Two solenoid valves in each boat hydraulic unit need a coil former, so 10,000 are wanted a year.

Datum: the steel washer on which the former stands.
- It slides over a brass tube of 12 mm diameter and must come off by hand for service.
- A steel can surrounds it, 26.6 mm inside. The can's closed end is 24.5 mm above the washer, and the corner inside it has a radius of 2.4 mm.
- A rubber ring of 2 mm cord lies between former and can end, and needs 15 to 30% of squeeze to stop rattling.
- It carries 690 turns of 0.355 mm enamelled copper wire, with copper filling under 70% of the winding space. The winding's outside should stay within 24.2 mm.
- Plastic is later moulded over the winding at high pressure; the former's ends must close that mould.
- 20 W of heat for up to 10 s at a time.

The former has to be thin, since every millimetre of plastic takes room from copper. It must also stand the heat and pressure of overmoulding. Glass-filled nylon does this with 1 mm walls.

The length of 22.9 mm leaves 1.6 mm for the rubber ring, a squeeze of 20%. The barrel is 14.2 mm across and the ends 26.2 mm, which clears the can's straight wall by 0.2 mm a side. The upper end reaches into the can's corner radius, though, and a sharp edge would clear that by only 0.06 mm, which the scatter of moulded and drawn parts can use up. The outer edges of both ends therefore have a 0.3 mm chamfer: it leaves 0.14 mm at the corner, and 0.6 mm of rim for the second mould.

Up to 24.2 mm, the winding space is about 5 × 20.9 = 104 mm². The copper takes 690 × 0.099 = 68 mm², or 65%. The ends stand 1 mm beyond the winding and give the second mould a rim to shut on.

The mould opens sideways, so the inner faces of the ends taper by 1°. Two cores meet in the middle of the bore. It is 12.2 mm there and opens slightly to both mouths, so it slides easily on the tube.

The part in build123d (millimetres):

```python
"""Bobbin."""

from math import radians, tan
from build123d import *

DRAFT = 1
STEM_HEX_H = 4
STOP_TOP = 31
WASHER_T = 2.5
BOBBIN_D = 26.2
BOBBIN_BORE = 12.2
BARREL_D = 14.2
CHEEK_T = 1
CHEEK_BREAK = 0.3  # chamfer that clears the can's corner radius
WINDING_D = 24.2
CUSHION_GAP = 1.6
BOBBIN_Z = STEM_HEX_H + WASHER_T
BOBBIN_L = STOP_TOP - CUSHION_GAP - BOBBIN_Z


def slope(height, angle=DRAFT):
    return height * tan(radians(angle))


def half_section(*points):
    """The section of a round piece, from (diameter, z) corners."""
    with BuildSketch(Plane.XZ, mode=Mode.PRIVATE) as section:
        Polygon(*[(d / 2, z) for d, z in points], align=None)
    return section.sketch


def make_winding(outer=WINDING_D):
    lean = slope((outer - BARREL_D) / 2)
    with BuildPart(mode=Mode.PRIVATE) as winding:
        revolve(half_section((BARREL_D, CHEEK_T), (outer, CHEEK_T - lean), (outer, BOBBIN_L - CHEEK_T + lean), (BARREL_D, BOBBIN_L - CHEEK_T)))
    return winding.part


mouth = BOBBIN_BORE + slope(BOBBIN_L, 0.6)
with BuildPart() as bobbin:
    revolve(half_section((mouth, 0), (BOBBIN_D - 2 * CHEEK_BREAK, 0), (BOBBIN_D, CHEEK_BREAK), (BOBBIN_D, BOBBIN_L - CHEEK_BREAK),
                         (BOBBIN_D - 2 * CHEEK_BREAK, BOBBIN_L), (mouth, BOBBIN_L), (BOBBIN_BORE, BOBBIN_L / 2)))
    add(make_winding(BOBBIN_D + 1), mode=Mode.SUBTRACT)

result = bobbin.part
```
